We need a housing for the front of a spraying drone that holds a camera and two lamps looking forward, one lamp to each side. Take the datum on the flat upper part of the hub's front wall, y up; below y -14 the wall leans back from it by 2 degrees. The wall is 84 mm wide and ends 13 mm above the datum; you may overhang its sides by 3 mm. It has two pilot holes for 2.9 mm tapping screws at x ±17.5, y -17, and a 6 mm hole for all the leads at x 9, y 0. The camera is 19 x 19 x 17 mm with a 13 mm lens ring; each lamp is 15.6 mm across and 12 mm long, also with a 13 mm ring. Stay within 40 mm of the wall. Sun, pesticide and a daily hose-down are certain; loads are only the 24 g of contents at 3 g. Make 2,000 a year.

The contents weigh almost nothing, so weather and the mould decide the shape. ASA stands sunlight without paint. I injection mould it with its rooms open to the back: one core forms all of them with 1 to 2 degrees of draft, and camera and lamps go in from behind against a 2 mm front wall. Three 13.2 mm holes let the lenses look out. Nothing in the moulding holds camera and lamps forward, and a hose drives water through the 0.1 mm gap round each lens ring, so each is bedded against the front wall in a ring of neutral-cure silicone.

The camera's room narrows to 19.9 mm in height at the front, which keeps the 19 mm body upright within about 3 degrees; its 13 mm lens ring centres it in the hole. The lamps' rooms narrow to about 16.1 mm for 15.6 mm lamps, 31 mm to each side. A channel 7 mm high joins the three rooms, so the lamps' leads reach the single hole in the wall. The block is 30 mm deep. Its 3 mm plate runs down to y -22 to take the two screws below the camera, where a driver reaches them. Inside corners on the front are blended with R1.

The plate's back follows the wall: it is 0.28 mm thicker at y -22, running out to nothing at the wall's break at y -14. Both screws pull below that break, so they would tip a block with a flat back forward, which would point camera and lamps 2 degrees lower and open a gap of 0.9 mm along its top edge. Behind an unsealed plate the hose's water would find the lead hole into the hub, so the plate is screwed on over a bead of the same silicone, laid close round the three rooms, where the land is at least 2 mm wide. The screws stay outside this bead; one along the plate's edge would let water in past them. The bead is laid afresh whenever the block comes off.

The model, in CadQuery:

```python
"""Nose housing. Its back lies on z = 0 down to the wall's break; camera and lamps go in from behind."""

import math
import cadquery as cq

DRAFT = 1
SIDES = (1, -1)
NOSE_DEPTH = 30
NOSE_WALL = 2
NOSE_PLATE = (82, 25)
CAMERA_W, LAMP_D, LAMP_X = 20, 16, 31
NOSE_SCREWS = [(s * 17.5, -17) for s in SIDES]
WALL_BREAK, WALL_LEAN = -14, 2  # below this y the hub's wall leans back by this angle


def lean(depth, angle):
    return abs(depth) * math.tan(math.radians(angle))


def both_sides(half):
    return [*half, *((-x, y) for x, y in reversed(half))]


def panel(w, h, radius):
    return cq.Sketch().rect(w, h).vertices().fillet(radius)


def pegs(places, z0, z1, d, draft):
    """Bosses or holes of diameter d at z0, narrowing toward z1 by the draft."""
    cone = cq.Solid.makeCone(d / 2, d / 2 - lean(z1 - z0, draft), z1 - z0)
    return (
        cq.Workplane("XY", origin=(0, 0, z0))
        .pushPoints(places)
        .eachpoint(lambda loc: cone.moved(loc), useLocalCoordinates=True)
    )


def is_crease(edge):
    """The edges round the foot of the bosses, and those where the rail between them runs into their sides."""
    c = edge.Center()
    at_foot = abs(c.z - 3) < 0.1 and abs(c.x) < 50 and abs(c.y) < 20
    at_rail_end = (
        abs(c.y) < 6
        and 3 < c.z < NOSE_DEPTH - 7.9
        and (13 < abs(c.x) < 15 or 20 < abs(c.x) < 23)
    )
    return at_foot or at_rail_end


w, h = NOSE_PLATE
lamps = [(s * LAMP_X, 0) for s in SIDES]

housing = cq.Workplane("XY", origin=(0, 0, -1)).rect(2 * w, 2 * h).extrude(4)
front = cq.Workplane("XY", origin=(0, 0, 3))
housing = (
    housing
    .union(front.placeSketch(panel(CAMERA_W + 8, h - 0.6, 3)).extrude(NOSE_DEPTH - 3, taper=DRAFT))
    .union(pegs(lamps, 3, NOSE_DEPTH - 2, LAMP_D + 5.6, DRAFT))
    .union(front.rect(2 * LAMP_X, 11).extrude(NOSE_DEPTH - 8 - 3, taper=2))
)
housing = housing.edges().filter(is_crease).fillet(NOSE_WALL / 2)

# trims the plate
rim = both_sides([(26, -22), (w / 2 + 2, -h / 2 + 2), (w / 2 + 2, h / 2)])
housing = housing.intersect(
    cq.Workplane("XY", origin=(0, 0, -1))
    .placeSketch(cq.Sketch().polygon([*rim, rim[0]]).vertices().fillet(3))
    .extrude(NOSE_DEPTH + 1, taper=DRAFT)
)

# The back follows the wall, on which it is bedded in silicone round the rooms
housing = housing.cut(
    cq.Workplane("YZ")
    .polyline([(h, 0), (WALL_BREAK, 0), (-h, -lean(h + WALL_BREAK, WALL_LEAN)), (-h, -2), (h, -2)])
    .close()
    .extrude(w, both=True)
)

back = cq.Workplane("XY")
housing = (
    housing
    .cut(back.rect(2 * LAMP_X, 7).extrude(NOSE_DEPTH - 8 - NOSE_WALL, taper=2))
    .cut(
        back.placeSketch(panel(CAMERA_W + 4, CAMERA_W + 0.9, 1.5))
        .extrude(NOSE_DEPTH - NOSE_WALL, taper=DRAFT)
    )
    .cut(pegs(lamps, 0, NOSE_DEPTH - 2 - NOSE_WALL, LAMP_D + 1, DRAFT))
    .cut(
        cq.Workplane("XY", origin=(0, 0, 20))
        .pushPoints([(-LAMP_X, 0), (0, 0), (LAMP_X, 0)])
        .circle(13.2 / 2)
        .extrude(NOSE_DEPTH - 20)
    )
    .cut(
        cq.Workplane("XY", origin=(0, 0, -1))
        .pushPoints(NOSE_SCREWS)
        .circle(3.2 / 2)
        .extrude(4)
    )
)

result = housing
```
